A patient's stop button sits in a small box beside the armrest. Your part joins the box to the armrest's bar. Take the box's axis as datum, pointing forward, with its rear face at zero.

- Bar: 30 wide, 10 thick, its middle 40 to the left of the axis and its underside 15 above it. It has an M6 thread, 9 behind the datum face, for a 40 mm thumb screw from below.
- Box: 40 × 34, with 4.5 mm holes 9.5 above and below the axis and an 11 mm cable hole on it. The 8 mm cable comes from behind.

A frightened patient may hit the button rearward with 200 N. That is 8 N m about the thumb screw, and the box must not swing round. 20 a year; disinfectant.

One screw can't hold 8 N m by friction reliably, so the shape has to. The block rises 5 mm on both sides of the bar and leaves a channel 30.4 wide for it. Over the block's 18 mm thickness the lips take 8 / 0.018 = 0.44 kN, and 0.4 mm of play lets the box turn by little more than 1°.

I mill it from 6061-T6 bar in three set-ups, the last for the channel and the screw's hole, and anodise it against disinfectant. It is 80 wide, from the box's far side to just past the bar. It is 30 high under the bar, so the 40 mm thumb screw has 10 mm left for the bar's thread.

An 11 mm hole takes the cable with a rubber bush. Two M4 threads, 10 deep, hold the box. The edges that run fore and aft are rounded to 2 mm.

CAD program (FreeCAD, mm):

```python
"""Hand block. The box lies on z = 0; the arm bar lies in the channel of its +y face."""

import FreeCAD as App
import Part
from FreeCAD import Vector

PITCH = {3: 0.5, 4: 0.7, 5: 0.8, 6: 1, 8: 1.25, 10: 1.5}
CORE = {3: 2.5, 4: 3.3, 5: 4.2, 6: 5, 8: 6.8, 10: 8.5}
CLEAR = {3: 3.4, 4: 4.5, 5: 5.5, 6: 6.6, 8: 9, 10: 11}
ARM_Y = 250
ARM_BAR_W = 30
HAND_BLOCK = (18, 80, 30)
HAND_BLOCK_CORNER = 2
HAND_Y = 210
HAND_BOX = (40, 34, 50)
HAND_LIP, HAND_CHANNEL = 5, ARM_BAR_W + 0.4  # the arm bar lies between two lips, so that a blow on the button can't turn the block
HAND_BOX_SCREW = 9.5
HAND_CABLE = 11
SIDES = (-1, 1)


def drilled(shape, at, d, depth):
    """A hole that goes down from a point."""
    return shape.cut(Part.makeCylinder(d / 2, depth, at, Vector(0, 0, -1)))


def tapped(shape, at, d, depth):
    """A blind thread, with its tap drill three pitches deeper."""
    shape = drilled(shape, at, d, depth)
    return drilled(shape, at, CORE[d], depth + 3 * PITCH[d])


HAND_BOX_HOLES = [Vector(0, side * HAND_BOX_SCREW, 0) for side in SIDES]

thick, length, h = HAND_BLOCK
block = Part.makeBox(length, h + HAND_LIP, thick, Vector(-HAND_BOX[0] / 2, -h / 2, -thick))
upright = [e for e in block.Edges if e.BoundBox.ZLength > thick / 2]
block = block.makeFillet(HAND_BLOCK_CORNER, upright)
block = block.cut(Part.makeBox(HAND_CHANNEL, HAND_LIP + 1, thick + 2,
                               Vector(ARM_Y - HAND_Y - HAND_CHANNEL / 2, h / 2, -thick - 1)))
block = drilled(block, Vector(0, 0, 1), HAND_CABLE, thick + 2)
for hole in HAND_BOX_HOLES:
    block = tapped(block, hole, 4, 10)
block = block.cut(Part.makeCylinder(CLEAR[6] / 2, h + 2,
                                    Vector(ARM_Y - HAND_Y, -h / 2 - 1, -thick / 2), Vector(0, 1, 0)))

result = block.removeSplitter()
Part.show(result)
```
